An aluminium magnet plate, 12 mm thick, hangs from an air cylinder by a floating joint, and this part joins the two; 150 are needed a year. From the plate's top face, on its axis, the plate has a 28 mm bore. A conical seat, 24 mm across and 5 mm high, has its flat upper side at 2.3 mm and must be able to slide 0.5 mm each way. A 13.5 mm sleeve passes up from it to the end of the 20 mm piston rod at 6.6 mm, where 0.3 mm of end play is wanted. The rod lifts the plate through this seat with up to 1,542 N. Magnet pockets, 18.2 mm wide, are sunk in the plate's top at (±18.9, ±18.9) mm, so any thread has to avoid them. Nothing may stand above 6.6 mm.

The part is a flanged cap over the conical seat, turned from C45 and zinc plated. Pilot, flange face and recess are cut in one chucking, so the seat lies true to the plate.

The recess is 25 mm wide, which gives the seat 0.5 mm each way. The cap is 6.3 mm high, for 0.3 mm under the rod's end. That leaves a web of 4 mm over the seat, sheared with 1,542 / (π × 25 × 4) = 4.9 MPa. The web's hole is 15.5 mm: 1 mm round the sleeve, so the sleeve never touches before the seat has used its float.

A pilot of 27.96 mm, 3 mm deep, centres it in the plate. The flange is 58 mm across and 4 mm thick. Four countersunk M4 screws on a 44 mm circle lie on the centre lines, between the magnet pockets, and take 385 N each.

The part in build123d (millimetres):

```python
"""Coupling. The flange lies on z = 0; the ball seat floats under the web."""

import math
from build123d import *

STROKE = 25  # from gripping to released
SETTING_IN = 3
LEAD_IN = 0.5  # chamfer on bores, pilots and edges
SLIP = 0.04  # play of a pilot, off the shaft
CLEARANCE = {4: 4.5, 8: 9}
COUNTERSINK = {3: 6.8, 4: 9.1}
SCREW = 4
BOX_H = 58
FACING_T, FACE_T = 0.5, 2  # rubber, and the stainless sheet that it is stuck to
WALL_Z = FACING_T + FACE_T
CARRIER_T = 12
LEAST_GAP = 0.9  # between carrier and face when the piston is on the cylinder's floor
CARRIER_Z = WALL_Z + LEAST_GAP + SETTING_IN
CARRIER_TOP = CARRIER_Z + CARRIER_T
ROD_END = -8 - STROKE
SEAT_D = 24
SEAT_FLOAT, END_PLAY = 0.5, 0.3  # to each side, and under the rod's end
COUPLING_D, COUPLING_H = 32, BOX_H + ROD_END - END_PLAY - CARRIER_TOP
COUPLING_FLANGE_D, COUPLING_FLANGE_T, COUPLING_CIRCLE, COUPLING_SCREWS = 58, 4, 44, 4
COUPLING_PILOT_D, COUPLING_PILOT_H = 28, 3
COUPLING_WEB, COUPLING_HOLE = 4, 15.5
UP = (Align.CENTER, Align.CENTER, Align.MIN)
DOWN = (Align.CENTER, Align.CENTER, Align.MAX)


def ring_of(radius, count, start=0, about=(0, 0)):
    """Points evenly spaced on a circle."""
    turns = [math.radians(start + 360 * k / count) for k in range(count)]
    return [(about[0] + radius * math.cos(t), about[1] + radius * math.sin(t)) for t in turns]


def at_height(points, z):
    return [(x, y, z) for x, y in points]


COUPLING_SCREW_XY = ring_of(COUPLING_CIRCLE / 2, COUPLING_SCREWS)


def circles(part, diameter, z):
    """The round edges of that diameter at that height."""
    return [e for e in part.edges().filter_by(GeomType.CIRCLE) if abs(e.radius - diameter / 2) < 1e-3 and abs(e.arc_center.Z - z) < 1e-3]


with BuildPart() as coupling:
    Cylinder((COUPLING_PILOT_D - SLIP) / 2, COUPLING_PILOT_H, align=DOWN)
    Cylinder(COUPLING_FLANGE_D / 2, COUPLING_FLANGE_T, align=UP)
    Cylinder(COUPLING_D / 2, COUPLING_H, align=UP)
    with Locations(Location((0, 0, -COUPLING_PILOT_H), (180, 0, 0))):
        CounterBoreHole(COUPLING_HOLE / 2, SEAT_D / 2 + SEAT_FLOAT, COUPLING_PILOT_H + COUPLING_H - COUPLING_WEB)
    chamfer(coupling.faces().sort_by(Axis.Z)[0].edges() + circles(coupling, COUPLING_D, COUPLING_H) + circles(coupling, COUPLING_FLANGE_D, COUPLING_FLANGE_T), LEAD_IN)
    with Locations(*at_height(COUPLING_SCREW_XY, COUPLING_FLANGE_T)):
        CounterSinkHole(CLEARANCE[SCREW] / 2, COUNTERSINK[SCREW] / 2, counter_sink_angle=90)

result = coupling.part
```
